Subject: the see-through cover of a tabletop wafer coater, 20 a year.

It stands on the flat top of a block 240 mm square; take the centre of that face as zero.
- Seal: an O-ring 195 x 6 mm in a groove that reaches 211 mm across. With the ring squeezed, the cover's foot must lie 0.4 mm above the metal.
- Inside: the wafer holder reaches 84.5 mm from the axis, and its screws end 111.4 mm above the block.
- Height: the machine's limit leaves 306 mm above the block.

With the chamber pumped out, the cover bears 1 bar from outside, with a factor of 3 on strength. It is lifted off by hand for every wafer and has no latch: if the gas is left on, it must rise by itself below 50 mbar. Baking goes up to 80 °C. We have no moulds.

A flat 5 mm top would see about 1.2 x 0.1 x 88²/5² = 37 MPa of bending, too much for glass. A hemisphere is only compressed, by 0.1 x 93/(2 x 5) = 0.9 MPa, and the cylinder below it by 0.1 x 93/5 = 1.9 MPa. So the jar is a domed tube, 186 mm across with a 5 mm wall, in borosilicate glass. It is shaped on a glass lathe, which needs no mould, then annealed and ground flat at the foot.

- **Bore:** 176 mm, 3.5 mm clear of the holder's ends.
- **Height:** 241 mm.
- **Foot:** the wall stands inside the O-ring, so an 8 mm flange, 230 mm across, carries it out over the groove. A 7 mm fillet eases the root, which still needs a proof test. The foot's edges are rounded or bevelled against chipping.
- **Relief:** at about 17 N for the jar and 9 N for its hood, over the 195 mm seal, both lift at 9 mbar.
- **Guard:** if a chip or scratch makes a bare jar implode, glass flies at whoever stands by. So a loose hood of clear polycarbonate, which bears the 80 °C of baking, stands on the jar's foot: bore 204 mm, 4 mm thick, 240 mm high inside. It clears the dome by 7 mm and ends 252.4 mm above the block. The hood is a piece of its own, asked of the coater's designer at this size. It comes off before the jar, and no jar is pumped down without it.

The model, in build123d:

```python
"""Bell jar. The underside of its foot is z = 0, 0.4 mm above the block's top."""

from build123d import *

JAR_D, JAR_H, JAR_WALL, JAR_RIM_D, JAR_RIM_T, JAR_RIM_R, JAR_BLEND, JAR_BEVEL = 186, 241, 5, 230, 8, 2.5, 7, 0.5

outer, inner, shoulder = JAR_D / 2, JAR_D / 2 - JAR_WALL, JAR_H - JAR_D / 2
with BuildPart() as jar:
    with BuildSketch(Plane.XZ):
        with BuildLine():
            Polyline((inner, shoulder), (inner, 0), (JAR_RIM_D / 2, 0), (JAR_RIM_D / 2, JAR_RIM_T), (outer, JAR_RIM_T), (outer, shoulder))
            CenterArc((0, shoulder), outer, 0, 90)
            Line((0, JAR_H), (0, JAR_H - JAR_WALL))
            CenterArc((0, shoulder), inner, 0, 90)
        make_face()
        fillet(vertices().sort_by_distance((outer, JAR_RIM_T))[0], JAR_BLEND)  # the foot stays flat from 200 to 225 across, where the hood stands
        fillet(vertices().group_by(Axis.X)[-1], JAR_RIM_R)
        chamfer(vertices().sort_by_distance((inner, 0))[0], JAR_BEVEL)
    revolve(axis=Axis.Z)

result = jar.part
```
